- Lower half of a robot vacuum's emptying dock: receives the robot, leads dust up, and houses blower and mains parts.
- Datum: dock's middle on the floor; front toward -y.
- Four glued feet hold the body 3 above the floor.
- Robot: rear radius 163.5 about y = -229, 83 high.
- A panel with dust port and contacts, 119 wide and up to z = 100, stands at y = -52 to -49.2.
- Dust leaves upward at (-83, 0), through a seal at z = 168, into a bag compartment carried at z = 170 by screws at (80, -26), (72, 36) and (-70, 38).
- A trim ring, z = 147.8 to 152.3, lies between body and compartment and locates both from inside. Outline there: about 225 x 154 about (0, -3.5), corners 64.
- Blower hangs at (14, 10), radius 45, down to z = 68; it exhausts into the body.
- Boards at z = 12: 104 x 40 about (0, 46), and 66 x 36 about (64, 4). Mains cord at the rear.
- Dust path at 17 kPa suction; the robot pushes with 14 N.
- Flame retardant; 200,000 a year.

The dust path must hold 17 kPa, so it should have few joints. The body is one moulding in which scoop, dust channel and riser are all formed from below. Besides the panel in front, only the channel's open underside needs a cover. Mains parts inside call for V0 ABS.

Walls are 2.8 mm, the riser's 2.5 and the towers' 2.3. The channel's roof sees about 95 N, and over its widest span of 52 mm it bends to 0.5 x 0.017 x 52² / 2.8² = 3 MPa.

The scoop is 140 mm wide at its back and opens at 45°, so the robot has room to arrive askew. Its front edge is rounded by 5 mm. A window in its back takes the panel.

The channel stays below z = 59, which clears the blower by 9 mm, and turns aside to the riser. Three hollow towers carry the compartment. Low bosses hold both boards, and eleven slots of 3 x 43 mm in the rear wall give the exhaust 1,400 mm². The outer walls lean 0.55°, which also serves as draft.

CAD program (build123d, mm):

```python
"""Dock body."""

import math
from functools import cache
from build123d import *

DRAFT = 0.6  # on walls along a mould's pull; the outer ones have DOCK_LEAN
SIDES = (1, -1)  # left, right
SMALL, LARGE = 2.2, 2.9  # thread-forming screws
PILOT = {SMALL: 1.75, LARGE: 2.3}
BOSS = {SMALL: 4.4, LARGE: 5.8}
DOCK_W = 228
DOCK_D = 164
DOCK_CORNER = 66
DOCK_WALL = 2.8  # bears the blower's 17 kPa
DOCK_BACK = 75  # the hinge of the bag compartment's lid takes the rest of the depth
DOCK_FOOT, DOCK_TRIM, DOCK_RIM, DOCK_LEAN = 3, (147.8, 152.3), 323, 0.55
RECESS_X, RECESS_TOP, RECESS_Y, WINDOW_X, WINDOW_TOP = 70, 107, -52, 59.5, 100
BAG_FLOOR = 170
RISER_X = -83
CHANNEL_ROOF = 56
DOCK_TOWERS = [(80, -26), (72, 36), (-70, 38)]
CHANNEL_SCREWS = [(29.5, -38), (-29.5, -38), (-12, 20), (-56, -20), (-86, 20)]
PANEL_SCREWS = [(s * x, z) for s in SIDES for x, z in ((44, 10), (14, 61))]
DOCK_BOARD, DOCK_BOARD_Z, SUPPLY_AT, CORD_AT = (-52, 52, 26, 66), 12, (64, 4), (30, 45)
DOCK_BOARD_SCREWS = [(x, y) for x in (DOCK_BOARD[0] + 4, DOCK_BOARD[1] - 4) for y in (DOCK_BOARD[2] + 4, DOCK_BOARD[3] - 4)]
SUPPLY_HOLES = [(x, y) for x in (-29, 29) for y in (-14, 14)]


def slope(angle):
    return math.tan(math.radians(angle))


def polar(r, angle, about=(0, 0)):
    return about[0] + r * math.cos(math.radians(angle)), about[1] + r * math.sin(math.radians(angle))


def outline(*corners):
    """A sketch through corners (u, v), or (u, v, radius) where they are rounded."""
    points, runs = [Vector(c[0], c[1]) for c in corners], []
    for k, p in enumerate(points):
        r = corners[k][2] if len(corners[k]) > 2 else 0
        a, b = (points[k - 1] - p).normalized(), (points[(k + 1) % len(points)] - p).normalized()
        half = math.acos(max(-1, min(1, a.dot(b)))) / 2
        runs.append([p + a * (r / math.tan(half)), p + (a + b).normalized() * (r / math.sin(half) - r), p + b * (r / math.tan(half))] if r else [p])
    edges = []
    for run, following in zip(runs, runs[1:] + runs[:1]):
        if len(run) > 1:
            edges.append(Edge.make_three_point_arc(*run))
        if (run[-1] - following[0]).length > 1e-6:
            edges.append(Edge.make_line(run[-1], following[0]))
    face = Face(Wire(edges))
    return face if face.normal_at().Z > 0 else -face


def rect(u0, u1, v0, v1, r=0, grow=0):
    (u0, u1), (v0, v1), r = sorted((u0, u1)), sorted((v0, v1)), max(r + grow, 0) if r else 0
    return outline((u0 - grow, v0 - grow, r), (u1 + grow, v0 - grow, r), (u1 + grow, v1 + grow, r), (u0 - grow, v1 + grow, r))


def disc(r, at=(0, 0)):
    return Face(Wire.make_circle(r, Plane((*at, 0))))


def lobe(a, ra, b, rb):
    """A sketch round two circles and their tangents."""
    way = math.degrees(math.atan2(b[1] - a[1], b[0] - a[0]))
    side = math.degrees(math.acos((ra - rb) / math.dist(a, b)))
    p, q, r, s = polar(ra, way + side, a), polar(ra, way - side, a), polar(rb, way - side, b), polar(rb, way + side, b)
    return Face(Wire([Edge.make_three_point_arc(p, polar(ra, way + 180, a), q), Edge.make_line(q, r), Edge.make_three_point_arc(r, polar(rb, way, b), s), Edge.make_line(s, p)]))


def prism(sketch, z0, z1, draft=DRAFT):
    """A sketch extruded from z0 to z1; it narrows by the draft on its way."""
    solid = Solid.extrude(Pos(0, 0, z0) * sketch.face(), (0, 0, z1 - z0))
    walls = [f for f in solid.faces() if abs(f.normal_at().Z) < 0.5]
    return solid.draft(walls, Plane((0, 0, z0), z_dir=(0, 0, z1 - z0)), draft) if draft else solid


def along_y(sketch, y0, y1, draft=0):
    """A sketch in x and z, extruded from y0 to y1."""
    return Plane.XZ * prism(sketch, -y0, -y1, draft)


def block(x0, x1, y0, y1, z0, z1, draft=0):
    return prism(rect(x0, x1, y0, y1), z0, z1, draft)


def turned(*profile, at=(0, 0)):
    """A profile of (radius, z) corners, revolved about an upright axis."""
    return Pos(*at) * Solid.revolve(Plane.XZ * outline(*profile), 360, Axis((0, 0, 0), (0, 0, 1))).rotate(Axis.Z, 90)


def rod(d, z0, z1, at=(0, 0)):
    return Solid.make_cylinder(d / 2, abs(z1 - z0), Plane((*at, min(z0, z1))))


def post(d, z0, z1, at=(0, 0)):
    """A drafted pin or boss from its root at z0 to its tip, of diameter d, at z1."""
    return turned((0, z0), (d / 2 + abs(z1 - z0) * slope(DRAFT), z0), (d / 2, z1), (0, z1), at=at)


def pilot(size, mouth, end, at=(0, 0)):
    """The hole for a thread-forming screw, with its lead-in."""
    r, lead = PILOT[size] / 2, math.copysign(0.3, end - mouth)
    return turned((0, mouth), (r + 0.3, mouth), (r, mouth + lead), (r - abs(end - mouth) * slope(DRAFT), end), (0, end), at=at)


DOCK_FLOOR, PANEL_BACK, RISER_D, CHANNEL_X = DOCK_FOOT + DOCK_WALL, RECESS_Y + DOCK_WALL, 30, 26
SUPPLY_SCREWS = [(SUPPLY_AT[0] + x, SUPPLY_AT[1] + y) for x, y in SUPPLY_HOLES]
PIPE_GAP = 2


def dock_outline(inset, z=DOCK_RIM):
    return rect(-DOCK_W / 2, DOCK_W / 2, -DOCK_D / 2, DOCK_BACK, DOCK_CORNER, -inset - (DOCK_RIM - z) * slope(DOCK_LEAN))


def dock_skin(inset, z0, z1):
    return prism(dock_outline(inset, z1), z1, z0, DOCK_LEAN)


def dock_recess(grow):
    """The scoop into which the robot backs; it opens toward the front at 45 degrees, and downward by the draft."""
    half, top, spread = RECESS_X + 0.4 * grow, RECESS_TOP + 0.4 * grow, 150 * slope(DRAFT)
    scoop = along_y(outline((-half - spread, top - 150), (half + spread, top - 150), (half, top, 15), (-half, top, 15)), RECESS_Y + grow, RECESS_Y - 36, -45)
    return scoop.rotate(Axis((0, RECESS_Y, 0), (1, 0, 0)), DRAFT)


def window_outline(grow, foot):
    half, top, spread = WINDOW_X + grow, WINDOW_TOP + grow, (WINDOW_TOP - foot) * slope(DRAFT)
    return outline((-half - spread, foot), (half + spread, foot), (half, top, 8 + grow), (-half, top, 8 + grow))


def channel_outline(grow, front=PANEL_BACK):
    x, end, r = CHANNEL_X + grow, RISER_X - 17 - grow, 16.5 + grow
    return outline((x, front), (x, r, 30 + grow), (end, r, r - 0.1), (end, -r, r - 0.1), (-x, -r, 14 - grow), (-x, front))


def dock_underside(grow):
    """What the mould's lower half forms: scoop, dust channel, riser and screw towers."""
    towers = [post(15 + 1.6 * grow, 0, BAG_FLOOR - 8 - DOCK_WALL + grow, p) for p in DOCK_TOWERS]
    return dock_recess(grow).fuse(prism(channel_outline(grow, RECESS_Y - 3), 0, CHANNEL_ROOF + grow), post(RISER_D - 2.5 + 1.8 * grow, CHANNEL_ROOF - 1, BAG_FLOOR + 1 - grow / DOCK_WALL, (RISER_X, 0)), *towers)


def riser_gap():
    """The room for the seal between riser and bag compartment."""
    return rod(RISER_D + 8, BAG_FLOOR - PIPE_GAP, BAG_FLOOR + 1, (RISER_X, 0))


def dock_vents():
    return [along_y(lobe((x, 72), 1.5, (x, 112), 1.5), DOCK_BACK + 1, DOCK_BACK - 8, DRAFT) for x in range(-40, 41, 8)]


@cache
def make_dock_body():
    top, root = DOCK_TRIM[0], DOCK_FLOOR - 1
    with BuildPart() as body:
        add(dock_skin(0, DOCK_FOOT, top) - dock_recess(0))
        outside = dock_skin(0, DOCK_FOOT, top).shell()
        scoop = dock_recess(0).shell()
        fillet([e for e in body.edges() if e.center().Z > DOCK_FOOT + 5 and max(s.distance_to(e @ 0.5) for s in (outside, scoop)) < 0.01], 5)
        add(dock_skin(DOCK_WALL, DOCK_FLOOR, top + 1) - dock_underside(DOCK_WALL), mode=Mode.SUBTRACT)
        add(dock_underside(DOCK_WALL) & block(-120, 120, -50, 70, top - 1, BAG_FLOOR))  # riser and towers stand above the rim
        add([  # bosses
            *[post(BOSS[LARGE], BAG_FLOOR - 9, BAG_FLOOR, p) for p in DOCK_TOWERS],
            *[post(BOSS[SMALL], root, DOCK_BOARD_Z, p) for p in DOCK_BOARD_SCREWS + SUPPLY_SCREWS],
            *[post(BOSS[SMALL] + 0.6, root, DOCK_FLOOR + 5, p) for p in CHANNEL_SCREWS],
            *[block(x - 2.3, x + 2.3, PANEL_BACK - 1, PANEL_BACK + 8.6, z - 6 if z < 20 else z - 4, z + 2.3, DRAFT) for x, z in PANEL_SCREWS]])
        add([dock_underside(0), riser_gap(), along_y(window_outline(0, 0), RECESS_Y - 5, PANEL_BACK)], mode=Mode.SUBTRACT)
        add([
            *[pilot(LARGE, BAG_FLOOR, BAG_FLOOR - 8.5, p) for p in DOCK_TOWERS],
            *[pilot(SMALL, DOCK_BOARD_Z, DOCK_FLOOR, p) for p in DOCK_BOARD_SCREWS + SUPPLY_SCREWS],
            *[pilot(SMALL, DOCK_FOOT, DOCK_FLOOR + 4, p) for p in CHANNEL_SCREWS],
            *[along_y(disc(PILOT[SMALL] / 2, p), PANEL_BACK - 2, PANEL_BACK + 7.4) for p in PANEL_SCREWS],
            *dock_vents(), along_y(cord_hole(), DOCK_BACK - 8, DOCK_BACK)], mode=Mode.SUBTRACT)  # exhaust and cord
    return body.part


def cord_hole():
    """For a strain relief bushing 11.1 x 10."""
    return disc(5.55, CORD_AT) & rect(CORD_AT[0] - 5, CORD_AT[0] + 5, 0, 99)


result = make_dock_body()
```
